Oil lost over the years from a sealed, hydraulically locked arm has to be made up without refilling. This piece does so from the rear of the arm's hollow spindle, and must displace at least 150 mm³. Depths count inward from the spindle's rear face: M10 x 1 thread, usable to 9 mm; a 9 mm bore to 13.5 mm; a cone; then an 8 mm sealing bore from 15 to 24.5 mm, with a flat floor. A nut's lip lies 1.5 mm outside the face, and a key can enter through its 7 mm hole. Oil pressure reaches 40 MPa, and the seal must stay in its bore at both ends of travel. The firm stocks 1.5 mm O-ring cord and 1 mm backup rings. Yearly need is 4,000.

A screw with a plunger on its nose needs no second moving piece. It is turned from free-cutting steel 11SMnPb30 and blackened, with a broached 5 mm hexagon that the key reaches through the lip.

The nose is 7.96 mm across and starts 4 mm from the floor. Four turns displace 4 x 50.3 = 201 mm³, and the floor ends the travel. Outward, 0.5 mm remains to the lip; the seal groove then still lies 0.5 mm inside the bore.

The groove is 3 mm wide, for one O-ring and one backup ring. Its 5.6 mm root squeezes the cord by 20%. The M10 thread is 6 mm long and starts 5 mm deep, so that after four turns it just reaches the end of the usable thread. At 40 MPa the oil pushes with 2,010 N; over the 5 mm engaged at the start that is about 26 MPa in shear.

CAD program (CadQuery, mm):

```python
"""Adjuster. Plunger, set with a hexagon key, that makes up for lost oil.

The spindle's rear face is at z = -46.5, and +z points into the spindle.
"""

from math import cos, radians, tan
import cadquery as cq

GLAND = 1.2
GLAND_W = 3
PLAY = 0.04
RELIEF = 1.5
TAP_LEAD = 3
ADJUSTER_D, ADJUSTER_SCREW, ADJUSTER_FLOOR, ADJUSTER_MOUTH, KEY_AF = 8, 10, -22, -33, 5  # M10 x 1
ADJUSTER_IN = 4
ADJUSTER_SEAL = -29
ADJUSTER_END = -47.5
REAR_TAP = ADJUSTER_MOUTH - RELIEF
ADJUSTER_TIP, ADJUSTER_THREAD = ADJUSTER_FLOOR - ADJUSTER_IN, REAR_TAP - TAP_LEAD - ADJUSTER_IN


def profile(*points):
    """Half section of a round piece, from (diameter, z) corners."""
    return cq.Workplane("XZ").polyline([(d / 2, z) for d, z in points]).close()


def groove(z, outer, root, width=GLAND_W):
    return profile((root, z - width / 2), (outer + 1, z - width / 2), (outer + 1, z + width / 2), (root, z + width / 2)).revolve()


def point(d):
    """Length of a twist drill's point."""
    return d / 2 / tan(radians(59))


def drilled(z, d, depth):
    """Hole up into a face at that height, with the drill's point."""
    return profile((0, z), (d, z), (d, z + depth), (0, z + depth + point(d))).revolve()


d = ADJUSTER_D - PLAY
adjuster = (
    profile((0, ADJUSTER_TIP), (d, ADJUSTER_TIP), (d, ADJUSTER_THREAD + 1), (ADJUSTER_SCREW, ADJUSTER_THREAD), (ADJUSTER_SCREW, ADJUSTER_END), (0, ADJUSTER_END))
    .revolve()
    .faces("<Z or >Z").edges().chamfer(0.7)
    .cut(groove(ADJUSTER_SEAL, d, ADJUSTER_D - 2 * GLAND))
    .cut(drilled(ADJUSTER_END, KEY_AF, 5))
)
key = (
    cq.Workplane("XY", origin=(0, 0, ADJUSTER_END))
    .polygon(6, (KEY_AF + 0.06) / cos(radians(30)))
    .extrude(3.5)
)

result = adjuster.cut(key)
```
